- Top plate of a small tracked robot. The owner mounts boards and servos on it, and it ties the two side walls together.
- Datum: centre line above the middle axle; x across, y to the rear, mm.
- Side walls: 2 thick, outer faces at x ±68. Their upright tabs, 10 long, centred at y −30, 10 and 50, end flush with the deck's top.
- Motors lie below from y −43 to −15, and their clamp lugs, 18 to 24 from the centre line, reach 1.5 further. They leave 13 under the deck, and 17.5 where x is within ±7.
- Front plate: slopes up between the side walls, and the deck lies on its top edge at y −49. Within x ±6.6 that edge is notched for the micro servo's case and front screw.
- Standard servo: body 40 × 20, M3 screws 48 to 49.5 by 10 apart.
- Micro servo: body 23 × 12, reaching 18.5 below the top surface, M2 screws 28 apart.
- Accessories use M3 screws.
- Load: 20 N, at worst in the middle. Dry rooms, handled by pupils.
- 300 a year.

The micro servo decides the plan. With the standard servo behind the motors, it has to go above the gap between them, so its 12.5 × 25 mm opening sits on the centre line at y −36.5. The standard servo's 21 × 41.5 mm opening starts at y −14.25, just behind the motors. Slots through both openings take the servo screws at their different spacings.

I use 1.5 mm stainless 304, laser-cut and tumbled: flat, no tooling, no coating. With 1.5 mm of sheet, the micro servo has 19 mm below the top surface. The weakest section runs beside the centre line, where the openings leave 54.5 of 132.5 mm. There 10 N × 61 mm on 20.4 mm³ gives 30 MPa, far below yield.

Notches 10.3 mm long and 2 mm deep take the walls' tabs with 0.15 mm at each end, for welding from outside. The rest of the surface carries 3.4 mm holes and 3.2 mm slots for M3, and windows with chamfered corners.

The part in build123d (millimetres):

```python
"""Deck."""

from build123d import *

FRAME_W = 136
SHEET = 1.5
SIDE_T = 2  # the side walls
TAB_PLAY = 0.15  # at each end of a tab
M3_CLEAR = 3.4
HOLE, SLOT_W = M3_CLEAR, 3.2  # holes and slots for the owner's M3 screws, ISO 273 medium and fine
FRAME_OUT = FRAME_W / 2
DECK_FRONT, DECK_REAR = -61.5, 71
DECK_TABS, DECK_TAB_L = (-30, 10, 50), 10
DECK_CORNER = ((57, DECK_FRONT), (62, -58.5), (FRAME_OUT, -48.5))
NOSE = ((3, -67.5), (4.5, -65.5), (4.5, -64), (7, DECK_FRONT))
NOSE_HOLE_Y, TAIL_HOLE_Y, TAIL_R, TAIL_FOOT = -63.5, 73.5, 5.3, 7
DECK_LUG_X, DECK_LUG = 34.5, ((10, DECK_REAR), (7.5, 73.5), (7.5, 76.5), (5, 79))
BOARD_HOLE_X, BOARD_HOLE_YS = 55.5, (-55, -39, 6, 41)
INNER_HOLES = ((-21, -39), (21, -39), (-21, 6))
DECK_BORES = ((DECK_LUG_X, 71.5, 6), (57, 62.5, 6), (42, 58, 8))  # x, y, d, mirrored
DECK_SLOTS = ((29.5, -55, 41, 0), (59, -16, 28, 90), (59, 24.5, 17, 90), (27.5, 32.5, 20, 90))  # x, y, length, angle, mirrored
DECK_SHORT_SLOTS = ((-12, 48.5, 6.5, -20), (52.5, 48.5, 6.5, 25), (-12, -40, 6.5, -5), (52.8, -40, 6.5, 15))
DECK_WINDOWS = ((-38, -16.5, 20, 43, 4), (36, -9.5, 20, 52, 5), (-43, 29, 13.5, 26, 3), (44.5, 31, 13, 14, 3), (19.5, 56, 11.5, 20, 3))  # x, y, w, l, chamfer
SERVO_Y, SERVO_W, SERVO_L, SERVO_SCREWS, SERVO_SPAN = 6.5, 21, 41.5, 10, 53  # standard servo, 40 x 20, with M3 screws 48 to 49.5 by 10 apart
MICRO_Y, MICRO_W, MICRO_L, MICRO_SPAN, MICRO_NOTCH = -36.5, 12.5, 25, 32, 3  # micro servo, 23 x 12, with M2 screws 28 apart


def mirrored(points):
    """The points, and those off the middle once more on the other side."""
    return [*points, *((-p[0], *p[1:]) for p in reversed(points) if p[0])]


def clipped(x, y, w, l, clip):
    """A window with chamfered corners."""
    with BuildSketch(mode=Mode.PRIVATE) as shape:
        with Locations((x, y)):
            Rectangle(w, l)
        chamfer(shape.vertices(), clip)
    return shape.sketch_local.face()


with BuildPart() as deck:
    with BuildSketch():
        Polygon(*mirrored([*NOSE, *DECK_CORNER, (FRAME_OUT, DECK_REAR)]), align=None)
        with Locations((DECK_LUG_X, 0), (-DECK_LUG_X, 0)):
            Polygon(*mirrored(DECK_LUG), align=None)
        with Locations((0, TAIL_HOLE_Y)):
            Circle(TAIL_R)
        Polygon(*mirrored([(TAIL_FOOT, DECK_REAR), (TAIL_R - 0.2, TAIL_HOLE_Y + 1)]), align=None)
        with Locations([(side * FRAME_OUT, y) for side in (1, -1) for y in DECK_TABS]):
            Rectangle(2 * SIDE_T, DECK_TAB_L + 2 * TAB_PLAY, mode=Mode.SUBTRACT)
        with Locations((0, NOSE_HOLE_Y), (0, TAIL_HOLE_Y), *INNER_HOLES, *mirrored([(BOARD_HOLE_X, y) for y in BOARD_HOLE_YS])):
            Circle(HOLE / 2, mode=Mode.SUBTRACT)
        for x, y, d in mirrored(DECK_BORES):
            with Locations((x, y)):
                Circle(d / 2, mode=Mode.SUBTRACT)
        for x, y, length, angle in (*mirrored(DECK_SLOTS), *DECK_SHORT_SLOTS):
            with Locations((x, y)):
                SlotOverall(length, SLOT_W, rotation=angle, mode=Mode.SUBTRACT)
        for window in DECK_WINDOWS:
            add(clipped(*window), mode=Mode.SUBTRACT)
        with Locations((0, SERVO_Y)):
            Rectangle(SERVO_W, SERVO_L, mode=Mode.SUBTRACT)
            with GridLocations(SERVO_SCREWS, 0, 2, 1):
                SlotOverall(SERVO_SPAN, SLOT_W, rotation=90, mode=Mode.SUBTRACT)
        with Locations((0, MICRO_Y)):
            Rectangle(MICRO_W, MICRO_L, mode=Mode.SUBTRACT)
            SlotOverall(MICRO_SPAN, MICRO_NOTCH, rotation=90, mode=Mode.SUBTRACT)
    extrude(amount=SHEET)

result = deck.part
```
